Design the link between the shoulder and elbow of a collaborative arm with 5 kg payload. It lies beside both joints, whose parallel axes are 380 mm apart. Distances are measured outward from the joints' common seam plane.

- Shoulder joint: housing 119 mm across up to the seam; output flange 86.9 mm across with its face at 14 mm; twelve M4 on a 77 mm circle, one 3 mm dowel, boss 24 mm across and 3 high.
- Elbow joint: housing 99 mm; flange 71.9 mm, face at 12 mm; twelve M3 on 62 mm, one 3 mm dowel, boss 20 mm across and 3 high.
- Screws go in from the outer side. Seen from there, with the elbow pointing down, both joints have them at 0°, 22.5° and 67.5° of each quarter, and the dowel at 101.25°, counted anticlockwise from the right. Round covers then close it: 102 mm across, seated at 66 mm, on three M3 on a 95 mm circle; and 85 mm across, at 53 mm, on 78 mm.
- A loose cable bundle runs from one joint's centre to the other's, out of sight.
- Load: 242 N m in bending at a brake stop, with some torsion from the sideways offset.
- 120 a year.

Cables must run inside, and the offset load twists the link, so it is a closed box. With cored ends and a hollow waist, that points to a sand casting in A356; 120 a year suits foundry patterns.

The walls are 5 mm. The waist narrows to about 81 mm wide and is some 60 deep. Taken as a plain box, its section modulus is about 29,000 mm³, so 242 N m gives roughly 8 MPa. The wall is there for casting and stiffness, not strength.

Each end has a 6 mm web that bears on the joint's flange, inside a bore that clears the flange by a fraction of a millimetre. Outside the web, openings of 86 and 69 mm let a driver reach all twelve screws, and carry the core's prints during casting. The hubs stop 0.6 mm from the seam, while the body between them stands back to 10 mm. Sides lean 1.2° for draft, and machined faces carry 2 mm of stock. The covers' threads sit in thickened rims.

The model, in CadQuery:

```python
"""Upper link. Its origin is on the shoulder joint's axis, in the seam plane; y points outward, and z to the elbow, which is up here."""

import math
import cadquery as cq

PITCH = {2.5: 0.45, 3: 0.5, 4: 0.7, 5: 0.8, 6: 1, 8: 1.25, 10: 1.5}
CLEAR = {2.5: 2.9, 3: 3.4, 4: 4.5, 5: 5.5, 6: 6.6, 8: 9, 10: 11}
LEAD_IN = 0.5
SEAM = 0.6  # running gap between two links
UPPER_ARM = 380
EIGHT_ANGLES = [22.5 + 45 * k for k in range(8)]
DOWEL_D = 3


class Drive:
    """One size of joint drive. z runs toward the output, from the face on which the gear is screwed down"""

    def __init__(self, out_d, out_pcd, out_n, dowel_angle, screw, tube_d, small):
        self.out_d = out_d
        self.out_pcd = out_pcd
        self.out_n = out_n  # screws from a link into the gear
        self.dowel_angle = dowel_angle
        self.screw = screw
        self.tube_d = tube_d
        self.small = small

    flange_d = property(lambda d: d.out_d + 2)
    boss_d = property(lambda d: d.tube_d + 6)
    out_angles = property(lambda d: sorted(EIGHT_ANGLES + [90 * k for k in range(d.out_n - 8)]))


LARGE = Drive(out_d=85, out_pcd=77, out_n=12, dowel_angle=101.25, screw=4, tube_d=18, small=3)
MEDIUM = Drive(out_d=70, out_pcd=62, out_n=12, dowel_angle=101.25, screw=3, tube_d=14, small=3)


class Module:
    """A housing for two drives whose axes cross at its origin: the barrel points along y, the leg along z, and the cap closes the barrel's back."""

    def __init__(self, drive, r, barrel, barrel_out):
        self.drive = drive
        self.r = r
        self.barrel = barrel  # to the seam
        self.barrel_out = barrel_out  # to the output flange's face


SHOULDER = Module(LARGE, r=59.5, barrel=83, barrel_out=97)
ELBOW = Module(MEDIUM, r=49.5, barrel=83, barrel_out=95)
STOCK = 2
LINK_WAIST = 10  # degrees at which its hollow sides leave the shoulder's hub
LINK_INNER, LINK_EDGE = 10, 8
LINK_WALL, LINK_WEB = 5, 6
LINK_CROWN = [(67, -72), (72, 170), (53, 442)]  # y, z of its outer face
LID_SEAT = {LARGE: 66, MEDIUM: 53}  # from the seam
LID_ANGLES, LID_GRIP, LID_SCREW = (60, 180, 300), 3, 8


def polar(diameter, angles):
    return [(diameter / 2 * math.cos(math.radians(a)), diameter / 2 * math.sin(math.radians(a))) for a in angles]


def broken(points):
    """A turned outline of (diameter, z) corners; a third number breaks that corner with a chamfer."""
    out = []
    for k, p in enumerate(points):
        here = cq.Vector(p[0] / 2, p[1])
        if len(p) == 2:
            out.append((p[0], p[1]))
            continue
        for q in (points[k - 1], points[(k + 1) % len(points)]):
            cut = here + (cq.Vector(q[0] / 2, q[1]) - here).normalized() * p[2]
            out.append((round(2 * cut.x, 4), round(cut.y, 4)))
    return out


def turned(points):
    outline = [(d / 2, z) for d, z in broken(points)]
    return cq.Workplane("XZ").polyline(outline).close().revolve(360, (0, 0), (0, 1))


def tap_depths(size, length):
    """Depth of the thread and of the drilled hole for a screw that goes in by length."""
    return length + 1.5 * PITCH[size], length + 3.5 * PITCH[size]


def blind_thread(size, length):
    """A tapped hole from z = 0 downward, with the drill's run-out."""
    thread, drilled = tap_depths(size, length)
    core = round(size - PITCH[size], 2 if size < 3 else 1)
    return turned([(0, 0), (size, 0), (size, -thread), (core, -thread), (core, -drilled), (0, -drilled - 0.3 * core)])


def barrel_end(z):
    """A hub's frame: its z points outward, and its y from the elbow toward the shoulder"""
    return cq.Location(cq.Plane(origin=(0, 0, z), xDir=(1, 0, 0), normal=(0, 1, 0)))


def hub_sizes(m):
    """A link's hub on the barrel of module m: the web's two faces from the seam, and the opening, screw circle and size of its lid."""
    web, opening = m.barrel_out - m.barrel, m.drive.out_pcd + 2 * m.drive.screw + 1
    return web, web + LINK_WEB, opening, opening + 9, opening + 16


def hub_cuts(m):
    """What is machined from a hub, with z from the seam outward."""
    d, (web, back, opening, circle, lid) = m.drive, hub_sizes(m)
    seat = LID_SEAT[d]
    cuts = turned([(0, -9), (2 * m.r + 6, -9), (2 * m.r + 6, SEAM), (d.flange_d, SEAM, LEAD_IN), (d.flange_d, web), (d.boss_d + 1, web), (d.boss_d + 1, back, LEAD_IN), (opening, back),
                   (opening, seat), (lid + 1, seat), (lid + 1, seat + 20), (0, seat + 20)])
    web_face = cq.Workplane("XY", origin=(0, 0, web))
    cuts = cuts.union(web_face.pushPoints(polar(d.out_pcd, d.out_angles)).circle(CLEAR[d.screw] / 2).extrude(LINK_WEB))
    cuts = cuts.union(web_face.pushPoints(polar(d.out_pcd, [d.dowel_angle])).circle(DOWEL_D / 2).extrude(LINK_WEB))
    thread = blind_thread(d.small, LID_SCREW - LID_GRIP)
    for x, y in polar(circle, LID_ANGLES):
        cuts = cuts.union(thread.translate((x, y, seat)))
    return cuts


def hub_fill(m):
    """The metal that a hub keeps from the core: round the gear's flange, the web, and the lid's bosses."""
    d, (web, back, opening, circle, lid) = m.drive, hub_sizes(m)
    flange = turned([(0, -5), (2 * m.r - 5, -5), (2 * m.r - 5, back + STOCK + 1), (0, back + STOCK)])
    bosses = turned([(opening - 2 * STOCK, LID_SEAT[d] + 12), (opening - 2 * STOCK, LID_SEAT[d] - 10), (2 * m.r - 5, LID_SEAT[d] - 12), (2 * m.r - 5, LID_SEAT[d] + 12)])
    return flange.union(bosses)


def hub_prints(m):
    """The core's prints through a hub's two faces."""
    d, (web, back, opening, circle, lid) = m.drive, hub_sizes(m)
    mouth, hole, low, high = d.flange_d - 2 * STOCK, d.boss_d + 1, -22, LID_SEAT[d] + 30
    return turned([(0, low - 1), (mouth - 2, low), (mouth, web - STOCK - 1), (hole, web - STOCK), (hole, back + STOCK + 3), (opening - 2 * STOCK - 1, back + STOCK + 4),
                   (opening - 2 * STOCK - 1, LID_SEAT[d] - 6), (opening - 2 * STOCK - 3, high), (0, high + 1)])


LINK_HUBS = [(SHOULDER, barrel_end(0)), (ELBOW, barrel_end(UPPER_ARM))]


def link_body(wall=0):
    """The flat, waisted body of the upper link, or the room in it; its sides lean in from the parting."""
    big, small, lean = SHOULDER.r + 1 - wall, ELBOW.r + 1 - wall, math.radians(LINK_WAIST)
    sweep = (UPPER_ARM**2 + big**2 - small**2 - 2 * UPPER_ARM * big * math.sin(lean)) / (2 * (UPPER_ARM * math.sin(lean) + small - big))
    centre, elbow = cq.Vector(math.cos(lean), math.sin(lean)) * (big + sweep), cq.Vector(0, UPPER_ARM)
    low, high = centre.normalized() * big, elbow + (centre - elbow).normalized() * small
    waist = centre + ((low + high) * 0.5 - centre).normalized() * sweep
    body = (
        cq.Workplane(cq.Plane(origin=(0, 0, 0), xDir=(-1, 0, 0), normal=(0, 1, 0)))
        .moveTo(low.x, low.y)
        .threePointArc((waist.x, waist.y), (high.x, high.y))
        .threePointArc((0, UPPER_ARM + small), (-high.x, high.y))
        .threePointArc((-waist.x, waist.y), (-low.x, low.y))
        .threePointArc((0, -big), (low.x, low.y))
        .close()
        .extrude(LINK_CROWN[1][0] + 5, taper=1.2)
    )
    start, middle, end = [(y - wall, z) for y, z in LINK_CROWN]
    crown = (
        cq.Workplane("YZ")
        .moveTo(*start)
        .threePointArc(middle, end)
        .lineTo(LINK_INNER + wall, end[1])
        .lineTo(LINK_INNER + wall, start[1])
        .close()
        .extrude(big + 9, both=True)
    )
    return body.intersect(crown).edges().filter(lambda e: e.BoundingBox().ylen < 25).fillet(LINK_EDGE - min(wall, 4))


def link_outside():
    body = link_body()
    for m, at in LINK_HUBS:
        hub = turned([(0, SEAM - STOCK), (2 * m.r - 0.8, SEAM - STOCK), (2 * m.r, LINK_INNER + LINK_EDGE), (0, LINK_INNER + LINK_EDGE)])
        body = body.union(cq.Workplane(obj=hub.val().moved(at)))
    return body


def link_room():
    room = link_body(LINK_WALL)
    for m, at in LINK_HUBS:
        room = room.cut(cq.Workplane(obj=hub_fill(m).val().moved(at)))
        room = room.union(cq.Workplane(obj=hub_prints(m).val().moved(at)))
    return room


def make_upper_link():
    link = link_outside().cut(link_room())
    for m, at in LINK_HUBS:
        link = link.cut(cq.Workplane(obj=hub_cuts(m).val().moved(at)))
    return link


result = make_upper_link()
```
